Each of a quadcopter's four motors stands on one of these. 20,000 are needed a year, and pilots replace them after crashes.

Datum: the motor's axis, x outward, y to the left, in mm.
- The inner end is gripped between two flat plates; the upper one begins at x = -128. Two M3 screws pass through at (-136.4, 5.1) and (-139.7, -6.8). Two of the four places are mirrored.
- Between the plates the next arm lies mirrored across the line through (-151.3, -7.5) and (-146.8, -14.1), so the inner end must stay on its own side of it. A circuit board's corner comes as near as (-145.5, -0.2).
- The motor's base is 25 across, with four M3 threads on a 19 circle at 45 degrees to x. Motors with a 16 circle must fit too.
- A screw head of 5.7 on the motor's axis must be reached from below.
- A flat cable sleeve 8.2 wide is stuck along the top.
- Load: 29 N upward at the motor, with 0.37 N m about its axis.

Bending decides this part: 29 N × 128 mm = 3.7 N m at the clamp's edge. I rout it from 6 mm phenolic laminate, 14.2 mm wide at that neck and tapering to 11.4 mm near the motor, still wider than the cable sleeve. The neck sees 44 MPa. The laminate is cheap but not stiff: the tip rises about 10 mm at full thrust, which is this arm's weak point.

A flat part can be turned over, so one shape serves both the plain and the mirrored places. The outline's edges are therefore broken by 0.4 mm on both faces.

Four slots, 3.2 mm wide, take screws on either a 16 or a 19 mm circle. An 8 mm hole in the middle lets a key reach the shaft's screw. Inside the clamp the root widens to about 20 mm, so the two screw holes don't make it the weakest section.

The model, in CadQuery:

```python
"""Arm. One shape for all four: two of them lie turned over."""

import math
import cadquery as cq

MOTOR_X, MOTOR_Y = 109, 129
ARM_ANGLE = 55.5
ARM_T = 6
M3_CLEAR = 3.2
ARM_POST = (35.5, 10)
ARM_NUT = (27.5, 19.5)
ARM_TIP = [(-19, 5.7, 10), (-13, 7, 4), (-9.5, 10.8, 3), (-5, 10.8, 3), (-2.2, 8.2, 1.5), (2.2, 8.2, 1.5), (5, 10.8, 3), (9, 10.8, 3), (11, 8.6, 1.5), (20.5, 6, 14), (27, 0, 2)]
ARM_EYE = [(11.5, 0, 0), (11.5, 2.9, 1.2), (16.5, 2.9, 4), (20.7, 0, 1.2)]
ARM_NECK, ARM_NECK_HALF = -128, 7.1
ARM_ROOT = [(25, 24.6, 2), (22.2, 19.8, 2), (29.5, 7, 3), (29.5, 0.1, 1), (37.5, 0.1, 1), (40.5, 6, 3), (40.5, 15.5, 3)]  # as it lies in the frame
MOTOR_PCD, MOTOR_PCD_SMALL, SHAFT_EYE_D = 19, 16, 8
EDGE_BREAK = 0.4


def both_sides(half):
    """A whole outline from its left half."""
    return half + [(x, -y, *r) for x, y, *r in reversed(half) if y]


def rounded(corners):
    """A polygon whose corners are rounded, each by its own radius."""
    corners = [(cq.Vector(x, y), r) for x, y, r in corners]
    turns = []
    for (before, _), (at, r), (after, _) in zip(corners[-1:] + corners, corners, corners[1:] + corners[:1]):
        a, b = (at - before).normalized(), (after - at).normalized()
        setback = r * math.tan(a.getAngle(b) / 2)
        turns.append((at - a * setback, at + b * setback, a, b))
    edges = []
    for (start, end, way_in, way_out), following in zip(turns, turns[1:] + turns[:1]):
        if (end - start).Length > 1e-6:
            edges.append(cq.Edge.makeTangentArc(start, way_in, end))
        if (following[0] - end).dot(way_out) < -1e-6:
            raise ValueError(f"no room for the radius at {end}")
        if (following[0] - end).Length > 1e-6:
            edges.append(cq.Edge.makeLine(end, following[0]))
    return cq.Workplane(cq.Wire.assembleEdges(edges)).toPending()


def turned(x, y, angle):
    c, s = math.cos(math.radians(angle)), math.sin(math.radians(angle))
    return x * c - y * s, x * s + y * c


def on_arm(x, y, *radius):
    """A place in the frame, as the front left arm sees it."""
    return (*turned(x - MOTOR_X, y - MOTOR_Y, -ARM_ANGLE), *radius)


root = [(ARM_NECK, -ARM_NECK_HALF, 4), *[on_arm(*c) for c in reversed(ARM_ROOT)], (ARM_NECK, ARM_NECK_HALF, 4)]
arm = (
    rounded(root + both_sides(ARM_TIP))
    .extrude(ARM_T)
    .faces("|Z")
    .edges()
    .chamfer(EDGE_BREAK)
    .cut(rounded(both_sides(ARM_EYE)).extrude(ARM_T))
)
arm = (
    arm.copyWorkplane(cq.Workplane("XY"))
    .circle(SHAFT_EYE_D / 2)
    .polarArray((MOTOR_PCD + MOTOR_PCD_SMALL) / 4, 45, 360, 4)  # motor patterns 16 and 19
    .slot2D((MOTOR_PCD - MOTOR_PCD_SMALL) / 2 + M3_CLEAR, M3_CLEAR)
    .pushPoints([on_arm(*ARM_POST), on_arm(*ARM_NUT)])
    .circle(M3_CLEAR / 2)
    .cutBlind(ARM_T)
)

result = arm
```
